- Closes the outer wheel bearing of a cart's drive axle and stops the bearing moving outward.
- Datum: the axis and the housing's outer face.
- Housing: 125 mm bore, six M8 threads on a 160 mm circle.
- Going inward: the shaft's end is at 8 mm, a nut and lock washer up to 98 mm across turn between 10 and 24 mm, and the bearing's outer ring begins at 24 mm.
- Going outward: the sheet skirt's face is at 5 mm, with a round opening of 224 mm. Nothing may pass the deck's edge at 25 mm.
- Load: about 7 kN outward along the shaft when the cart turns on the spot.
- Dust outside, grease inside; people walk past.
- 120 a year.

One turned piece can both seal the bearing and hold it. A spigot of 124.9 mm enters the bore for 23.9 mm and ends 0.1 mm short of the bearing ring. The flange therefore seats first, on sealant, and the bearing can creep only that 0.1 mm.

Inside the spigot a 100 mm recess clears the turning lock washer by 1 mm all round. Its floor lies 2 mm in from the housing's face, which leaves 6 mm to the shaft's end and 16 mm of solid metal.

The thrust is 7 kN / 6 = 1.2 kN a screw, which is light for M8. The heads sink into 8 mm counterbores, level with the face, and the rim is rounded to 6 mm so that nothing catches clothing. The flange is 14 mm thick, well inside the deck's edge. At 200 mm diameter it nearly fills the skirt's opening, with 12 mm left all round. C45, from a sawn blank, painted.

The model, in CadQuery:

```python
"""Hub cap."""

import cadquery as cq

BEARING_OD = 125
BEARING_W = 31
SEAL_OD = 100
HOUSING_W = 72
HOUSING_SHOULDER = 17
CAP_D, CAP_T, CAP_EDGE, CAP_BOLT_R, CAP_SINK, CAP_FLOOR = 200, 14, 6, 80, 8, -2
SPIGOT = HOUSING_W - HOUSING_SHOULDER - BEARING_W


def spun(*points):
    """A solid of revolution about Z through (r, z) points."""
    return cq.Workplane("XZ").polyline(points).close().revolve(360, (0, 0, 0), (0, 1, 0))


r, spigot, room, end = CAP_D / 2, BEARING_OD / 2 - 0.05, SEAL_OD / 2, 0.1 - SPIGOT  # the flange seats first, on sealant
cap = (
    spun((0, CAP_FLOOR), (room, CAP_FLOOR), (room, end + 1), (room + 1, end), (spigot - 1, end), (spigot, end + 1), (spigot, 0), (r - 1, 0), (r, 1), (r, CAP_T), (0, CAP_T))
    .faces(">Z")
    .edges()
    .fillet(CAP_EDGE)
    .faces(">Z")
    .workplane(origin=(0, 0, CAP_T))
    .polarArray(CAP_BOLT_R, 0, 360, 6)
    .cboreHole(9, 15, CAP_SINK)
)

result = cap
```
